In a prosthetic thumb this spindle turns a small motor's rotation into the pull that flexes the thumb. Heights are from the drive block's end face, positive into the block.

1. A bronze nut, Tr 4 x 1 and 10 mm long, travels between 10.5 and 32.6. A rubber buffer begins at 32.6.
2. The nut is pulled at an eye 6.5 mm off the axis: 220 N while driving, 390 N at rest, away from the end face.
3. A thrust bearing, 4 mm bore and 8 mm outside, fills 2.7 to 6.2 and takes this pull.
4. A bronze bush, bore 3.98 mm once pressed, spans -2.9 to 1.5 and takes backward thrust, with 0.2 mm of end float.
5. A gear with a 3.03 mm D-bore, flat 1.015 mm off centre, sits from -3.1 to -5.6 above a DIN 6799 clip of size 2.3. It brings 100 mN m at up to 640 rpm.
6. Greased, exposed to some sweat. 300 a year.

Pull, torque and bending meet in a 4 mm spindle. In the 2.7 mm relief under the thread, the 390 N alone gives 68 MPa and the torque 26 MPa of shear. The offset eye adds bending that reverses with every turn, so fatigue decides the steel. I take 17-4PH in condition H1150, which resists sweat and can be turned and threaded as supplied.

A 6.5 x 1 mm collar stands between thrust bearing and bush, so one shoulder takes both directions. The thread runs from 8.2 to 32.5, just short of the buffer. Below it a relief, 2.7 mm in diameter and 2 mm long, lets the threading tool run out. Sharp corners in this relief would more than double the bending stress at the thinnest section that carries the pull. Both have a radius of 0.3 mm, which brings that down to about 1.7 times.

The journal is 3.93 mm and keeps 0.05 mm of play in the bush. The end steps down to 3 mm, with a flat 1 mm off centre for the gear and a 2.3 mm groove for the clip.

The model, in build123d:

```python
"""Thumb lead screw."""

from build123d import *

BLOCK_END = {"finger": -54, "thumb": -45}  # the drive block's end face; this, SCREW_TOP and THREAD_END are heights from the digit's pivot
SCREW_D = 4
SCREW_TOP, THREAD_END = -12.5, -36.8
COLLAR_D, COLLAR_T, RELIEF_D, RELIEF_W = 6.5, 1, 2.7, 2
RELIEF_R = 0.3  # in both corners of the relief, where the bending reverses with every turn
JOURNAL_D, END_FLOAT = 3.93, 0.2  # pressing the bush closes its bore by up to 0.02, which leaves 0.05 to run in
SCREW_BUSH_FLANGE = 1.5
COLLAR_Z = SCREW_BUSH_FLANGE + END_FLOAT
PLATE_T = 1.5
GEAR_W = 2.5
GEAR_TOP = -PLATE_T - 1.6
SHAFT_D = 3
SHAFT_FLAT = 1
SHAFT_END = GEAR_TOP - GEAR_W - 1.5
CLIP_GROOVE_D = 2.3
CLIP_GROOVE_W = 0.7
CLIP_D = 6
CLIP_Z = GEAR_TOP - GEAR_W - CLIP_GROOVE_W
EDGE = 0.2
UP = (Align.CENTER, Align.CENTER, Align.MIN)
DOWN = (Align.CENTER, Align.CENTER, Align.MAX)


def sleeve(outside, bore, length, edge=0):
    with BuildPart() as ring:
        Cylinder(outside / 2, length, align=UP)
        if edge:
            chamfer(ring.edges().filter_by(GeomType.CIRCLE), edge)
        if bore:
            Hole(bore / 2)
    return ring.part


def gear_seat():
    """The flat that drives a gear, and the DIN 6799 groove under it."""
    with Locations((SHAFT_FLAT + 1, 0, GEAR_TOP)):
        Box(2, SHAFT_D, GEAR_TOP - SHAFT_END + 1, align=DOWN, mode=Mode.SUBTRACT)
    with Locations((0, 0, CLIP_Z)):
        add(sleeve(CLIP_D, CLIP_GROOVE_D, CLIP_GROOVE_W), mode=Mode.SUBTRACT)


def screw_thread(kind):
    """Where a lead screw's thread begins and ends, from the block's end."""
    return SCREW_TOP - BLOCK_END[kind], round(THREAD_END - BLOCK_END[kind], 1)


kind = "thumb"

r, journal, (top, run_out) = SCREW_D / 2, JOURNAL_D / 2, screw_thread(kind)
with BuildPart() as screw:
    with BuildSketch(Plane.XZ) as outline:
        Polygon((0, SHAFT_END), (SHAFT_D / 2 - EDGE, SHAFT_END), (SHAFT_D / 2, SHAFT_END + EDGE), (SHAFT_D / 2, GEAR_TOP),
                (journal - EDGE, GEAR_TOP), (journal, GEAR_TOP + EDGE), (journal, COLLAR_Z), (COLLAR_D / 2, COLLAR_Z), (COLLAR_D / 2, COLLAR_Z + COLLAR_T),
                (r, COLLAR_Z + COLLAR_T), (r, run_out - RELIEF_W), (RELIEF_D / 2, run_out - RELIEF_W), (RELIEF_D / 2, run_out), (r, run_out),
                (r, top - 0.5), (r - 0.5, top), (0, top), align=None)
        fillet(outline.vertices().sort_by_distance((RELIEF_D / 2, run_out - RELIEF_W / 2, 0))[:2], RELIEF_R)
    revolve(axis=Axis.Z)
    gear_seat()

result = screw.part
```
